A pool robot is carried by a hollow, forward-bowed grip, and this part closes the grip from behind. Taking the middle of the seam at the grip's underside as datum (x sideways, y rearward, z up), the front shell's seam runs along an arc of 406 mm radius that falls back toward the ends, its end walls stand at x = ±155, and the grip is 34 mm high, its underside falling about 6 mm toward the ends; the front shell offers 7.4 mm bosses for 3.5 mm screws, facing rearward, at (±35, −18.5, 15) and (±95, −8.5, 13). A foam float fills the hollow, 0.3 mm clear of the walls, with a hole at each boss that widens rearward from 14 mm. A wet hand lifts 200 N over the whole 53 mm wide underside, about 40 N of it here, in sun and chlorinated water, and 20,000 are needed a year.

The palm and the sun see this part, so it is ASA, moulded with a 3 mm wall and pulled straight rearward without slides.

It reaches 10 to 11 mm behind the seam all along the bow. Its rear edges are rounded by 8 mm below and 9 mm above, because the hand closes round them under load.

The bosses lie well ahead of the seam. Four wells therefore run forward to them and end in 2.5 mm seats, so 13 mm screws are long enough and their heads stay deep inside, away from the hand. The wells widen toward the rear for the mould.

The seam has a gap of 0.1 mm and each end 0.3 mm, so the shell drops in between the end walls. It has no fixing to the robot itself: its 40 N goes through the four screws into the front shell, about 10 N each across the screw. The load acts about 24 mm behind the boss faces, so it also tips the wells: 10 × 24 = 240 N·mm, over the 3.7 mm from a screw's middle to its boss's edge, pulls each screw with about 65 N. Over 10.5 mm of thread that shears the ASA by less than 1 MPa, which it bears easily.

The model, in build123d:

```python
"""Handle back. The handle's rear shell.

The brief's datum, the middle of the seam at the grip's underside, lies at (0, -4, 307) here; the axes run the same way.
"""

import math
from functools import cache
from build123d import *

WALL = 3
PLAY = 0.3
DRAFT = math.tan(math.radians(1))
SIDES = (1, -1)  # left, right
Y = Vector(0, 1, 0)
Z = Vector(0, 0, 1)
RAIL_IN = 158
HANDLE_ROWS = [(0, -47, 6, 307, 340), (60, -42.5, 10.5, 306, 339), (120, -28, 25, 303, 336), (175, -5, 46, 299.5, 331.5)]
HANDLE_BACK = 10


def place(axis, u, v, h):
    """A point from the two coordinates across an axis and the one along it."""
    return Vector({"x": (h, u, v), "y": (u, h, v), "z": (u, v, h)}[axis])


def outline(corners, axis="z", h=0, inset=0):
    """A closed wire through corners (u, v) or (u, v, radius), moved inward by inset."""
    spots = [Vector(c[0], c[1]) for c in corners]
    hand = math.copysign(1, sum(a.cross(b).Z for a, b in zip(spots, spots[1:] + spots[:1])))
    runs = []
    for k, spot in enumerate(spots):
        come, go = (spot - spots[k - 1]).normalized(), (spots[(k + 1) % len(spots)] - spot).normalized()
        turn = math.atan2(come.cross(go).Z, come.dot(go))
        tip = spot + Z.cross(come + go) * (hand * inset / (1 + come.dot(go)))
        if len(corners[k]) > 2 and corners[k][2]:
            radius = max(corners[k][2] - inset * hand * math.copysign(1, turn), 0.4)
            reach, sag = radius * math.tan(abs(turn) / 2), radius * (1 / math.cos(turn / 2) - 1)
            run = [tip - come * reach, tip + (go - come).normalized() * sag, tip + go * reach]
        else:
            run = [tip]
        runs.append([place(axis, p.X, p.Y, h) for p in run])
    return chain(runs)


def chain(runs):
    """A closed wire of lines from run to run; a run is one point, or three on an arc."""
    edges = []
    for run, after in zip(runs, runs[1:] + runs[:1]):
        if len(run) == 3:
            edges.append(Edge.make_three_point_arc(*run))
        if (after[0] - run[-1]).length > 1e-6:
            edges.append(Edge.make_line(run[-1], after[0]))
    return Wire(edges)


def prism(corners, axis, start, end, inset=0, draft=0):
    """An outline drawn out along an axis; with draft it narrows from start to end."""
    first = outline(corners, axis, start, inset)
    if not draft:
        return Solid.extrude(Face(first), place(axis, 0, 0, end - start))
    return Solid.make_loft([first, outline(corners, axis, end, inset + draft * abs(end - start))], ruled=True)


def rect(u0, u1, v0, v1, radius=0):
    return [(u0, v0, radius), (u1, v0, radius), (u1, v1, radius), (u0, v1, radius)]


def block(x0, x1, y0, y1, z0, z1):
    return prism(rect(x0, x1, y0, y1), "z", z0, z1)


def pointing(at, way):
    return Location(Plane(origin=Vector(at), z_dir=Vector(way)))


def turned(profile, at=(0, 0, 0), way=Z):
    """A solid of revolution from corners (radius, height), standing at a point along a way."""
    return pointing(at, way) * Solid.revolve(Face(outline(profile, "y")), 360, Axis.Z)


def peg(at, way, length, d, draft=0):
    """A round peg or hole from a point along a way; it narrows by draft, and widens if that is negative."""
    return turned([(0, 0), (d / 2, 0), (d / 2 - draft * length, length), (0, length)], at, way)


def clearance(seat, way, d, depth=WALL):
    """The through hole under a screw head that faces a way."""
    return peg(Vector(seat) + Vector(way), -Vector(way), depth + 1.5, d + 0.5)


def cup(seat, way, length, d, floor=WALL):
    """The outside of a well in which a screw head sits."""
    return peg(Vector(seat) - Vector(way) * floor, way, length + floor, 1.9 * d + 6.5, -DRAFT)


def well(seat, way, length, d):
    return peg(seat, way, length, 1.9 * d + 2, -DRAFT)


@cache
def grip(inset):
    """The outer form of the carrying handle; its hollow runs out of both ends."""
    rows = []
    for x, front, rear, low, top in [(-r[0], *r[1:]) for r in HANDLE_ROWS[:0:-1]] + HANDLE_ROWS:
        section = [(front - 1, low + 1, 5), (rear, low, 8), (rear, top + 1, 9), (front + 4, top - 1, 24)]
        rows.append(outline(section, "x", x * (1.003 if inset else 1), inset))
    return Solid.make_loft(rows)


def bowed(front, half, rear, start, end, bow, draft=0):
    """A slab from one height to another whose front edge is bowed in plan."""
    def wire(z, out):
        x = half - out
        edge = [Vector(s * x, front + out + (s * x) ** 2 / (2 * bow), z) for s in (-1, 0, 1)]
        return chain([edge, [Vector(x, rear - out, z)], [Vector(-x, rear - out, z)]])
    return Solid.make_loft([wire(start, 0), wire(end, draft * abs(end - start))], ruled=True)


def behind_handle(shift=0):
    """All that lies behind the seam between the handle's two shells."""
    middle, end = HANDLE_ROWS[0], HANDLE_ROWS[-1]
    return bowed(middle[2] - HANDLE_BACK + shift, 190, 120, 280, 360, end[0] ** 2 / (2 * (end[2] - middle[2])))


def paired(x, y, z, way):
    return [(Vector(s * x, y, z), Vector(s * way.X, way.Y, way.Z)) for s in SIDES]


GRIP_FIX = [s for x, y, z in ((35, -20, 322), (95, -10, 320)) for s in paired(x, y, z, Y)]

reach = RAIL_IN - WALL - PLAY
with BuildPart() as back:
    add((grip(0) - grip(WALL)) & behind_handle(0.1) & block(-reach, reach, -70, 70, 280, 360))
    add([cup(at, way, 38, 3.5, 2.5) & grip(1.5) for at, way in GRIP_FIX])
    add([well(at, way, 40, 3.5) for at, way in GRIP_FIX] + [clearance(at, way, 3.5) for at, way in GRIP_FIX], mode=Mode.SUBTRACT)

result = back.part
```
